A white figure stands on a round robot base, 400 mm across, and needs a coloured tray under it that carries its shell. Coordinates are from the base's axis, x sideways and y backward. The shell's rim has toes of 60 mm radius about (±131, -164), heels of 36 mm radius about (±159, 100), a front at y = -175 and a back at 177. It has M4 threads at (±165, -197) and (±177, 112). Below, spacers 25 mm wide with 8 mm noses stand at (±160, -60) and (±105, 112); on each nose an M5 screw clamps a 25 mm washer, which holds the tray down. A braced mast, 90 by 130 mm, and a cable at (74, 15) pass the middle, where warm air also leaves; a second cable passes at (-125, -35). Someone may press 200 N on a foot, at (±131, -150). It is 45 °C and drips fall; a bead of sealant along the tray's upper edge closes the gap between tray and shell. Ten a year.

At ten a year a one-sided mould suits a tray of this size, so it is vacuum formed in ABS with 3 mm walls. The sides are 23 mm high and flare by 3 degrees to leave the mould, and the lower edge is rounded by 4 mm.

The outline follows the shell's rim with 1 to 2 mm of gap, so the tray shows as an even edge round the feet. One window, 190 by 150 mm, passes mast, main cable and air; a 30 mm hole passes the other cable.

The holes over the 8 mm noses are 9 mm. Over the 320 mm between the front pair, ABS outgrows aluminium by about 0.5 mm for 25 degrees of warming, a quarter millimetre at each end, and the holes allow twice that. Four 4 mm drains lie at the toes and heels, where the tray overhangs the base, so water drips clear of it.

CAD program (CadQuery, mm):

```python
"""Plinth."""

import math
import cadquery as cq

WALL = 3  # formed shells
DRAFT = 3
LEAN = math.tan(math.radians(DRAFT))
CLEAR = {2: 2.4, 3: 3.4, 4: 4.5, 5: 5.5}  # ISO 273 medium
FEED_AT = (-125, -35)  # 12 V feed
PILLARS = [(160, -60), (105, 112), (-105, 112), (-160, -60)]
PLINTH_HOLE = 9  # lets the plastic grow in the heat
PLINTH_H = 23
PLINTH_HALF = 204  # at y = 0; the sides lean in fore and aft
PLINTH_FRONT = 179
PLINTH_REAR = 181
PLINTH_SIDE = 140  # where its sides end behind
PLINTH_CORNER = 40
PLINTH_EDGE = 4
PLINTH_WINDOW = (190, 150, 20)
PLINTH_FEED = 30
LOBE_Y = 164  # the lobes under the feet
LOBE_R = 64
LOBE_BLEND = 25
SOLE_SCREWS = [(165, -197), (177, 112), (-177, 112), (-165, -197)]
DRAIN_D = 4


def holes(points, d):
    return cq.Workplane("XY").pushPoints(points).circle(d / 2).extrude(PLINTH_H)


def polar(centre, radius, angle):
    """The point of a circle at an angle in degrees."""
    turn = math.radians(angle)
    return centre + cq.Vector(radius * math.cos(turn), radius * math.sin(turn))


def across(point):
    """The same point on the other side of the plinth."""
    return (-point.x, point.y)


def plinth_corner(y, radius):
    """The centre of an arc that rounds the plinth's left side."""
    return cq.Vector(PLINTH_HALF - abs(y) * LEAN - radius / math.cos(math.radians(DRAFT)), y)


def plinth_drains():
    """Partly under the shell's rim, they open into the gap between tray and shell, at the four corners that overhang the base"""
    inset = WALL + DRAIN_D / 2
    left = [
        polar(plinth_corner(y, radius), radius - inset, turn)
        for y, radius, turn in ((-LOBE_Y, LOBE_R, -90), (PLINTH_SIDE - PLINTH_CORNER, PLINTH_CORNER, 45))
    ]
    return [(side * p.x, p.y) for p in left for side in (-1, 1)]


def plinth_outline(inset=0, z=0):
    """The plinth from above: a lobe under each foot, and a bowed back."""
    lobe, corner, blend = LOBE_R - inset, PLINTH_CORNER - inset, LOBE_BLEND + inset
    front, rear, heel_y = PLINTH_FRONT - inset, PLINTH_REAR - inset, PLINTH_SIDE - PLINTH_CORNER
    toe, heel = plinth_corner(-LOBE_Y, LOBE_R), plinth_corner(heel_y, PLINTH_CORNER)
    hollow = cq.Vector(toe.x - math.sqrt((lobe + blend) ** 2 - (front + blend - LOBE_Y) ** 2), -front - blend)
    bow = (heel.x ** 2 + (rear - heel_y) ** 2 - corner ** 2) / (2 * (rear - heel_y - corner))
    # directions in which the arcs meet
    notch_turn = math.degrees(math.atan2(toe.y - hollow.y, toe.x - hollow.x))
    back_turn = math.degrees(math.atan2(heel_y - (rear - bow), heel.x))

    notch = polar(hollow, blend, 90)
    notch_mid = polar(hollow, blend, (90 + notch_turn) / 2)
    tip = polar(toe, lobe, notch_turn - 180)
    tip_mid = polar(toe, lobe, -90)
    edge = polar(toe, lobe, -DRAFT)
    side = plinth_corner(0, inset)
    flank = polar(heel, corner, DRAFT)
    flank_mid = polar(heel, corner, (DRAFT + back_turn) / 2)
    back = polar(heel, corner, back_turn)
    return (
        cq.Workplane("XY", origin=(0, 0, z))
        .moveTo(notch.x, notch.y)
        .threePointArc((notch_mid.x, notch_mid.y), (tip.x, tip.y))
        .threePointArc((tip_mid.x, tip_mid.y), (edge.x, edge.y))
        .lineTo(side.x, side.y)
        .lineTo(flank.x, flank.y)
        .threePointArc((flank_mid.x, flank_mid.y), (back.x, back.y))
        .threePointArc((0, rear), across(back))
        .threePointArc(across(flank_mid), across(flank))
        .lineTo(*across(side))
        .lineTo(*across(edge))
        .threePointArc(across(tip_mid), across(tip))
        .threePointArc(across(notch_mid), across(notch))
        .close()
        .val()
    )


def plinth_form(inset=0):
    floor = plinth_outline(inset * (1 - LEAN), inset)
    rim = plinth_outline(inset * (1 - LEAN) - PLINTH_H * LEAN, inset + PLINTH_H)
    return (
        cq.Workplane(obj=cq.Solid.makeLoft([floor, rim], True))
        .faces("<Z")
        .edges()
        .fillet(PLINTH_EDGE - inset)
    )


length, width, radius = PLINTH_WINDOW
window = (
    cq.Workplane("XY")
    .box(length, width, WALL, centered=(True, True, False))
    .edges("|Z")
    .fillet(radius)
)

plinth = (
    plinth_form()
    .cut(plinth_form(WALL))
    .cut(window)
    .cut(holes([FEED_AT], PLINTH_FEED))
    .cut(holes(PILLARS, PLINTH_HOLE))
    .cut(holes(SOLE_SCREWS, CLEAR[4]))
    .cut(holes(plinth_drains(), DRAIN_D))
)

result = plinth
```
